Background: at the back of a robot's elbow, cables come out of a rotating hollow shaft and turn off to one side. They need a cover against knocks and dust.

Requirements:
- It mounts on a flat, round machined face, 228 mm across and sunk 3 mm into the casting round it, with six M6 threads evenly spaced on a 204 mm circle. Screws get washers 12 mm across.
- The shaft's 70 mm hole is in the middle of that face and ends level with it.
- The cable bundle is 18 mm thick. It leaves sideways across the rim, midway between two screws, and keeps within 45 mm of the face.
- Fitters take the cover off with the cables in place.
- No load but a knock from a hand or tool.
- 400 pieces a year.

A light shell with screw pockets suits ABS. At 400 a year a mould pays only if it is simple, so everything here comes out of two plates without slides.

The cap is 224 mm across at the rim and 59 high, with 3 mm walls. The side leans in by 6 mm over its height, which is ample draft. Over each screw a flute, 22 mm wide at the crown and 19 at its lower end, runs down the outside to a 3 mm foot, so short screws clamp solid plastic and a key gets straight to them.

The cable's way out is a notch about 60 wide and 51 high, open at the rim. That lets the cap lift off over the cables, and it lets the mould form the notch in the opening direction. Rounded edges along the flutes and crown keep the wall even and spread a knock.

The notch is far bigger than the bundle: by itself it would leave some 2,600 mm² open to dust. So a strip brush, 72 mm long and 55 high, is stuck under the crown with 1 mm foam tape, 86 mm from the middle, where it just fits between the two flutes beside the notch. The tape keeps its ends clear of the small rounds where the flutes meet the crown. The bristles hang down to the face behind the notch, part round the cables and lift off with the cap. A little stays open under the bundle, so they stop drifting dust but not a jet of it.

The model, in build123d:

```python
"""Cable cap."""

import math
from typing import NamedTuple
from build123d import *

def on_x(x, y=0, z=0, way=1):
    return Plane((x, y, z), x_dir=(0, 1, 0), z_dir=(way, 0, 0))


def on_y(y, x=0, z=0, way=-1):
    return Plane((x, y, z), x_dir=(1, 0, 0), z_dir=(0, way, 0))


def on_z(z, x=0, y=0, way=1):
    return Plane((x, y, z), x_dir=(1, 0, 0), z_dir=(0, 0, way))


def polar(radius, angle):
    return radius * math.cos(math.radians(angle)), radius * math.sin(math.radians(angle))


def ring(diameter, count, start=None):
    """Points of a bolt circle; without a start angle they straddle the centre lines."""
    return [polar(diameter / 2, (180 / count if start is None else start) + k * 360 / count) for k in range(count)]


class Screws(NamedTuple):
    """A screwed joint. The face is the tapped one and looks toward the heads, which bear at grip above it."""

    size: int
    length: int
    face: Plane
    points: list
    grip: float


CLEARANCE = {3: 3.4, 4: 4.5, 5: 5.5, 6: 6.6, 8: 9, 10: 11, 12: 13.5, 16: 17.5, 20: 22, 24: 26}
COUNTERBORE = {5: 10, 6: 13, 8: 15, 10: 18, 12: 20, 16: 26}
DRAFT = 1.5
ELBOW_RISE = 200
CASE_DEPTH = 101
HOUSING_REAR = -350
GEAR_4_X = -190
CAP_FACE = on_x(GEAR_4_X - CASE_DEPTH, z=ELBOW_RISE, way=-1)
CAP_R = 112
CAP_SCREWS = Screws(6, 12, CAP_FACE, ring(204, 6, 0), 3)
CUT = Mode.SUBTRACT


def outline(points):
    """A sketch through (x, y) or (x, y, corner radius)."""
    with BuildSketch() as sketch:
        with BuildLine():
            Polyline(*(p[:2] for p in points), close=True)
        make_face()
        for x, y, radius in (p for p in points if len(p) == 3):
            fillet(sketch.vertices().sort_by_distance((x, y, 0))[0], radius)
    return sketch.sketch


def oblong(length, width, radius=0, at=(0, 0), angle=0):
    with BuildSketch() as sketch, Locations(Location(at, angle)):
        if 2 * radius >= width:
            SlotOverall(length, width)
        elif radius:
            RectangleRounded(length, width, radius)
        else:
            Rectangle(length, width)
    return sketch.sketch


def pad(plane, sketch, height, taper=0, mode=Mode.ADD):
    """Extrudes a sketch from a plane."""
    faces = [face if face.normal_at().Z > 0 else -face for face in sketch.faces()]
    return add(plane.location * extrude(faces, height, taper=taper, mode=Mode.PRIVATE), mode=mode)


def turned(profile, plane=Plane.XY, mode=Mode.ADD):
    """Revolves (radius, height) or (radius, height, corner radius) about the plane's normal."""
    return revolve(plane * (Plane.XZ * outline(profile).face()), Axis(plane.origin, plane.z_dir), mode=mode)


def drilled(face, points, diameter, depth, above=0):
    """Holes from a face down into the material."""
    return [Solid.make_cylinder(diameter / 2, depth + above, Plane(face.from_local_coords((x, y, above)), z_dir=-face.z_dir)) for x, y in points]


def cleared(joint, face=None, sunk=0):
    """The holes in the piece that a joint clamps, with counterbores if the heads are sunk."""
    seat = (face or joint.face).offset(joint.grip)
    holes = drilled(seat, joint.points, CLEARANCE[joint.size], joint.grip + 0.5, 0.5)
    return holes + (drilled(seat, joint.points, COUNTERBORE[joint.size], 0, sunk) if sunk else [])


def remove(tools):
    add(tools, mode=CUT)


CAP_HEIGHT, CAP_WALL = CAP_FACE.origin.X - HOUSING_REAR, 3


def cap_body(wall=0):
    """The cap's outside or inside, with a flute over each screw."""
    with BuildPart() as body:
        turned([(0, 0), (CAP_R - wall, 0), (CAP_R - 6 - wall, CAP_HEIGHT - wall, 14 - wall), (0, CAP_HEIGHT - wall)])
        flutes = [oblong(44 + 2 * wall, 22 + 2 * wall, 11 + wall, (1.1 * x, 1.1 * y), math.degrees(math.atan2(y, x))) for x, y in CAP_SCREWS.points]
        pad(on_z(CAP_HEIGHT, way=-1), Sketch() + flutes, CAP_HEIGHT - CAP_SCREWS.grip + wall, taper=DRAFT, mode=CUT)
        fillet([edge for edge in body.edges(Select.NEW) if edge.center().Z > CAP_SCREWS.grip + 1], 1.5 * CAP_WALL - wall)
    return body.part


with BuildPart() as cap:
    add(cap_body())
    remove(cap_body(CAP_WALL))
    pad(on_y(120), outline([(-30, -1), (30, -1), (28, 51, 16), (-28, 51, 16)]), 40, mode=CUT)  # cable entry; a strip brush under the crown closes it
    remove(cleared(CAP_SCREWS, Plane.XY))

result = cap.part
```
